- Fixed left fin of a tailless model aeroplane; gives yaw stability with its twin. 20,000 a year.
- Datum: x out from the centre plane, y aft from the nose, z up from the belly; mm.
- It is pushed onto the foam wing from behind, without tools.
- Seat on the wing: flats at z 39 and 48 about x 84 to 85, from y 220.5 to 319, where the wing ends; 4.8 wide in front, 9.6 from y 245.
- Each flat has a boss 0.7 high and 7 wide from y 239.5 to 266.5, ramped down to 274.5.
- Double-sided tape, 26 x 5 x 0.5, joins fin and boss at y 253 and wants squeezing to 0.35.
- Area: about 65 cm². Carton roof: z 130.
- Side load at 30 m/s: 3.6 N, 2.4 N of it above the wing.
- The foam shop fills no edge thinner than 3.

Sticky tape and a sliding fit don't go together, so the fin's slot keeps them apart until the end. The slot is 9.2 high on a 9 seat, with a flared mouth. Behind the mouth each jaw has a pocket 0.95 deep that holds the tape. The jaw's nose rides over the boss with the tape clear, then drops in front of it. That locks the fin and leaves the tape 0.35.

The fin is steam-moulded bead foam, 8.8 thick at the wing and about 6 near the tip, with a trailing edge of at least 3. Above the wing, 2.4 N at 24 height gives 58 N·mm, or roughly 0.07 MPa if the whole root carried it, which is low for this foam. But the slot cuts the root from the nose to y 319, and only 30 of its 128 length, 3 to 6.5 thick, joins the upper half to the lower behind the wing. Alone, that piece would see about 0.6 MPa, and this foam crushes at roughly 0.2. So the tapes and the seat must take most of the load. How firmly the narrow seat and the tapes hold it upright is to be tested with 2.4 N at that height, before the mould is made.

It reaches from z 18 to 104 and leans inward both ways from the wing. A small stub fairs it into the wing's trailing edge.

The model, in build123d:

```python
"""Left fin."""

import math
from build123d import *

LEAD_IN = 0.6
TAPE_SEAT = 0.35
FIN_PLAY = 0.1
CHANNEL_Z = (39, 48)
CATCH_Y = (239.5, 266.5)
CATCH_RAMP = 8
CATCH_H = 0.7
FIN_X, FIN_Z, FIN_LEAN = 86, 43, (19.3, 15)
FIN = [(17, 294, 358, 5.6), (24, 277, 358, 6.6), (35.5, 222, 354, 8.6), (FIN_Z, 222, 352, 8.8), (51, 223, 352, 8.4), (68, 280, 357.5, 6.5), (101.6, 317, 369, 5.8), (102.8, 319, 369, 4.2)]
FIN_EDGE = [(357.5, 17.8, 11), (350, 39, 0), (349.5, 50, 0), (367.5, 104.5, 6)]  # trailing edge: y, z, corner radius
FIN_STUB, FIN_STUB_Z = [(96, 319.3), (93.8, 332), (93.3, 346), (90, 349)], (40, 45.5)


def face_of(points):
    return Face(Wire.make_polygon(points))


def across(points, x0, x1):
    """A side outline (y, z), drawn out from x0 to x1."""
    return Solid.extrude(face_of([(x0, y, z) for y, z in points]), (x1 - x0, 0, 0))


def fin_x(z):
    return FIN_X - abs(z - FIN_Z) * math.tan(math.radians(FIN_LEAN[z < FIN_Z]))


def fin_section(z, lead, trail, thick):
    tilt = math.tan(math.radians(FIN_LEAN[0])) * (z >= FIN[-2][0])
    chord = trail - lead
    half = [(chord, 1.5), (0.7 * chord, 0.41 * thick), (0.38 * chord, 0.5 * thick), (0.15 * chord, 0.43 * thick), (0.04 * chord, 0.27 * thick)]
    points = [(fin_x(z) + x, lead + u, z + x * tilt) for u, x in [*half, (0, 0), *((u, -x) for u, x in reversed(half))]]
    around = Edge.make_spline(points, parameters=[-1, -0.83, -0.61, -0.39, -0.2, 0, 0.2, 0.39, 0.61, 0.83, 1])
    return Wire([around, Edge.make_line(points[-1], points[0])])


nose, root = FIN[3][1], FIN_STUB[0][1]
seat, front, rear = CATCH_H + TAPE_SEAT, CATCH_Y[0] - 0.2, CATCH_Y[1] + CATCH_RAMP
jaw = [(nose - 5, FIN_PLAY + 2 * LEAD_IN), (nose + 5, FIN_PLAY), (front, FIN_PLAY), (front, seat), (CATCH_Y[1] + 1, seat), (rear + 1, FIN_PLAY), (root, FIN_PLAY)]
with BuildPart() as fin:
    add(Solid.make_loft([fin_section(*row) for row in FIN], ruled=True))
    with BuildSketch(Plane.YZ.offset(50)):
        Polygon((210, FIN_EDGE[0][1]), *(p[:2] for p in FIN_EDGE), (210, FIN_EDGE[-1][1]), align=None)
        for corner_y, corner_z, radius in (FIN_EDGE[0], FIN_EDGE[-1]):
            fillet(vertices().sort_by_distance((corner_y, corner_z))[0], radius)
    extrude(amount=50, mode=Mode.INTERSECT)
    # Stub that fairs the fin into the trailing edge
    with BuildSketch(Plane.XY.offset(FIN_STUB_Z[0])):
        Polygon((FIN_X - 0.5, FIN_STUB[0][1]), *FIN_STUB, (FIN_X - 0.5, FIN_STUB[-1][1]), align=None)
        fillet(vertices().filter_by(lambda v: v.X > FIN_X + 5 and v.Y > FIN_STUB[0][1] + 1), 3)
    extrude(amount=FIN_STUB_Z[1] - FIN_STUB_Z[0])
    # Slot over the wing, with a flared mouth and the sunk seats of the tapes
    add(across([*((y, CHANNEL_Z[0] - gap) for y, gap in jaw), *((y, CHANNEL_Z[1] + gap) for y, gap in jaw[::-1])], 70, 100), mode=Mode.SUBTRACT)

result = fin.part
```
